A toy robot rests at the rear on a 16 mm nylon ball that rolls in any direction. This piece keeps the ball in when the robot is lifted, and staff take it off often to clear out hair.

Datum: ball centre, 8 mm above the floor. The body, and the way in from below, lean back 14°. A cup covers the ball's upper half and ends level with its centre. Below the cup the base has a round pocket, 19.4 mm across. The base's underside is level, 2.5 mm below the datum. It offers flat seats with pilots for 2.2 mm screws (heads 4.2 across, 1.8 high) 13.6 mm to the left and right, 1.6 mm above the datum. Each seat lies in a recess 7.6 mm wide, open below and to the pocket. Rolling load goes into the cup; this part sees only the ball's 2.4 g, about 1 g of the cup, which lies loose in the base, and knocks. Stay at least 2 mm off the floor. 5,000 a year.

The ball will rub here, so the part is acetal, which slides well on nylon without grease that would gather dust. A ring fills the pocket under the cup, and a tapered collar carries on 2.5 mm below the base, leaving 3 mm to the floor. At the front the leaning mouth cuts into the collar's rim, which ends there 1.8 mm below the base.

Inside, a spherical seat clears the ball by 0.25 mm and closes to a mouth 13.8 mm across, too small for the 16 mm ball. Two ears, 7 mm wide, reach the screw seats. The heads bear on 1.8 mm of material and sink into the underside, so they do not catch on a mat. The two-plate mould opens along the lean, as the piece itself goes in, so the screw holes need no slides.

The part comes off often, and the threads that 2.2 mm screws form in the base's ABS wear with each refit until the ball can drop out. So I ask the base's designer for brass M2 inserts in place of the pilots: 3 mm across, 4 mm long and flush with the seats, in bosses 6.2 mm across. The screws are M2 x 6 with pan heads. Past the 1.8 mm of the ear they reach 4.2 mm into the base, so the holes for the inserts must be 5 mm deep. The heads, 4 mm across and 1.6 mm high, go into recesses 4.6 mm across. The ears' screw holes are 2.5 mm, narrower than the inserts, so a tightened screw draws its insert against the ear and not out of the base.

The part in CadQuery (millimetres):

```python
"""Ball retainer. The collar that keeps the ball in; it comes off from below, to clean the ball.

The origin is the middle of the robot's wheel axle, 29 above the floor, and the axes lean with the body:
x is across, y (called u) forward, z (called w) up along the lean. The ball's centre is at (0, -62.3, -6.1).
"""

import math
import cadquery as cq

LEAN = 14
SIN, COS = math.sin(math.radians(LEAN)), math.cos(math.radians(LEAN))
SIDES = (1, -1)
DRAFT = 0.6
THIN = 1.8  # inner mouldings
GAP = 0.15  # a side, between two pieces that nest
HEAD_D = 4.2  # the M2 screws' heads are 4 across
CLEAR_D = 2.5  # for M2; narrower than the base's 3 mm inserts, which bear on the ears
WHEEL_R = 29
FLOOR = 5.5
FLOOR_TOP = 7.7
BALL_D, BALL_Y, BALL_PLAY, COLLAR_R, COLLAR_LOW = 16, -59, 0.25, (10.2, 7.4), 3
CUP_R = 9.7
RETAINER_SCREW_X = 13.6
CELL_SIZE = (42, 30, 8)
TOWER_D = 7
LEANING = cq.Location((0, 0, WHEEL_R), (1, 0, 0), LEAN)
UPRIGHT = LEANING.inverse


def slope(angle):
    return math.tan(math.radians(angle))


def on_body(x, y, z):
    """A point of the room as x, u, w."""
    return x, y * COS + (z - WHEEL_R) * SIN, (z - WHEEL_R) * COS - y * SIN


def floor_top_at(u):
    """The w of the floor plate's upper face."""
    return (FLOOR_TOP - WHEEL_R - u * SIN) / COS


BALL_U, BALL_W = on_body(0, BALL_Y, BALL_D / 2)[1:]
CELL_TOP = FLOOR_TOP + CELL_SIZE[2]
RETAINER_SCREWS = [(side * RETAINER_SCREW_X, BALL_U, floor_top_at(BALL_U) + GAP) for side in SIDES]


def boss(x, y, root, tip, d):
    """A round post of diameter d at its tip, which widens downward to its root."""
    height = tip - root
    return cq.Solid.makeCone(d / 2 + slope(DRAFT) * height, d / 2, height, cq.Vector(x, y, root))


def bore(x, y, z0, z1, d=CLEAR_D):
    return cq.Solid.makeCylinder(d / 2, z1 - z0, cq.Vector(x, y, z0))


def level_slab(z0, z1):
    return cq.Workplane(cq.Plane(UPRIGHT)).workplane(offset=z0).center(0, -30).rect(140, 140).extrude(z1 - z0)


def head_tower(x, u, w):
    """The tower round the head of a screw that goes in from below, with a neck toward the ring."""
    length = TOWER_D / 2 + 2
    link = (
        cq.Workplane("XY", origin=(x - math.copysign(length / 2, x), u, w - 6))
        .rect(length, TOWER_D)
        .extrude(6 + THIN, taper=3)
        .intersect(level_slab(0, FLOOR_TOP))
    )
    return link.union(cq.Workplane(obj=boss(x, u, w - 6, w + THIN, TOWER_D)))


collar = cq.Solid.makeCone(
    COLLAR_R[1], COLLAR_R[0], FLOOR - COLLAR_LOW, cq.Vector(0, BALL_Y, COLLAR_LOW)
).moved(UPRIGHT)

# ring under the cup, and two ears
retainer = cq.Workplane(obj=boss(0, BALL_U, BALL_W - 9, BALL_W - GAP, 2 * (CUP_R - GAP)))
for x, u, w in RETAINER_SCREWS:
    retainer = retainer.union(head_tower(x, u, w))

retainer = (
    retainer.intersect(level_slab(FLOOR, CELL_TOP))
    .cut(cq.Workplane(obj=bore(0, BALL_U, BALL_W - GAP, BALL_W + 3, 2 * (CUP_R + GAP))))
    .union(cq.Workplane(obj=collar))
    .cut(cq.Workplane("XY", origin=(0, BALL_U, BALL_W)).sphere(BALL_D / 2 + BALL_PLAY))
    .cut(cq.Workplane(obj=bore(0, BALL_U, BALL_W - BALL_D, BALL_W, 2 * (COLLAR_R[1] - 0.5))))
)
for x, u, w in RETAINER_SCREWS:
    retainer = retainer.cut(cq.Workplane(obj=boss(x, u, w - 6, w, HEAD_D + 0.4)))
    retainer = retainer.cut(cq.Workplane(obj=bore(x, u, w, w + THIN)))

result = retainer
```
